Four arms carry a quadcopter's motors. Crews replace them in the field, so one part should fit every corner; two corners mirror the other two. The datum is the motor axis, u outward along the arm, v across it.

- Motor: four M3 screws, 19 mm between opposite holes, at 45° to u. Its spinning bell is 37.5 mm across. A key must reach the screw on its axis from below.
- Two plates clamp the arm inboard of u = -147, with an M4 screw at (-152.4, -1.0) and an M3 at (-173.3, -6.1).
- Taking the four corners together, screw heads of 5.7 mm hang from the upper plate at (-184.5, -2.6), (-175.2, 10.4) and (-191.6, -14.1). With its two screws out, the arm must slide off outward.
- The next arm lies beyond the line from (-195.5, 6.6) to (-207.6, -10.3).
- Thrust: 40 N upward. The motor and propeller weigh about 0.14 kg.
- 12,000 a year, low cost; no carbon cutting in the shop.

The cheapest arm is a flat bar routed from sheet. Without carbon, phenolic laminate is the light choice, 7 mm thick.

It widens from 11.6 mm near the motor to 18.2 mm at the clamp, as the bending moment grows. At the M4 hole, 6.1 N m on 108 mm³ gives 56 MPa, against a strength of roughly 100. Stiffness is the weak side: the tip lifts 12 to 13 mm at full thrust and rings at about 24 Hz, which flight tests must judge.

The root is offset, 6.6 mm to one side and 10.3 to the other, and so clears two of the heads by about 1 mm. The third sits in a 6.4 mm slot that is open inward, so the arm slides off. All cuts go through, and an arm turned over fits the mirrored corners.

The tip ends 22 mm past the axis, 3 mm beyond the bell, and takes the knocks. An 8 mm hole under the motor admits the key.

The model, in CadQuery:

```python
"""Arm. With its two screws out it slides from between the plates. Two of the four are fitted upside down."""

from math import cos, radians, sin
import cadquery as cq

MOTOR_X, MOTOR_Y, ARM_ANGLE = 163, 138, 35.5
ARM_T = 7
M3_CLEAR = 3.2
M4_CLEAR = 4.2
CORNER_R = 1.6
OUTER_BOLT, INNER_BOLT = (39.5, 48.7), (25.5, 32.4)
REAR_POST = (14.3, 28.8)
ARM_TIP = [(22, 2), (18.5, 5.3), (12.5, 7.6), (8, 10.8), (5.5, 10.8), (0, 9.6), (-5.5, 10.8), (-9.5, 10.8), (-17, 5.8), (-169, 9.1)]
ARM_ROOT = [(-172.5, 6.6), (-195, 6.6), (-198, 2.5), (-198, -10.3), (-173, -10.3)]
MOTOR_PCD, SHAFT_RELIEF_D = 19, 8  # motor standard "19 x 19": four M3, 19 between opposite holes
HEAD_SLOT_W = 6.4  # the arm's root is forked round a standoff screw's head
CORNERS = [(1, -1), (-1, -1), (-1, 1), (1, 1)]


def four_corners(x, y):
    return [(sx * x, sy * y) for sx, sy in CORNERS]


def other_end(points):
    return [(x, -y) for x, y in reversed(points)]


def along_arm(x, y):
    """A point of the rear left quarter in the arm's own coordinates."""
    dx, dy, a = x - MOTOR_X, y - MOTOR_Y, radians(ARM_ANGLE)
    return dx * cos(a) + dy * sin(a), dy * cos(a) - dx * sin(a)


MOTOR_HOLES = four_corners(MOTOR_PCD / 2 * cos(radians(45)), MOTOR_PCD / 2 * sin(radians(45)))


def rounded(points, radius):
    """A polygon with all its corners rounded."""
    return cq.Sketch().polygon(points + points[:1]).vertices().fillet(radius).reset()


(u, v), end = along_arm(*REAR_POST), ARM_ROOT[3][0]
plan = rounded(ARM_TIP + ARM_ROOT + other_end(ARM_TIP), CORNER_R)
head_slot = (
    cq.Workplane("XY")
    .center(end, v)
    .slot2D(2 * (u - end) + HEAD_SLOT_W, HEAD_SLOT_W)
    .extrude(ARM_T)
)
slot_mouth = cq.selectors.BoxSelector(
    (end - 1, v - HEAD_SLOT_W / 2 - 0.01, -1),
    (end + 1, v + HEAD_SLOT_W / 2 + 0.01, ARM_T + 1),
)

arm = (
    cq.Workplane("XY")
    .placeSketch(plan)
    .extrude(ARM_T)
    .cut(head_slot)
    .edges("|Z")
    .edges(slot_mouth)
    .fillet(0.5)
)
arm = (
    arm.faces(">Z")
    .workplane(origin=(0, 0, 0))
    .hole(SHAFT_RELIEF_D)
    .pushPoints(MOTOR_HOLES + [along_arm(*INNER_BOLT)])
    .hole(M3_CLEAR)
    .pushPoints([along_arm(*OUTER_BOLT)])
    .hole(M4_CLEAR)
)

result = arm
```
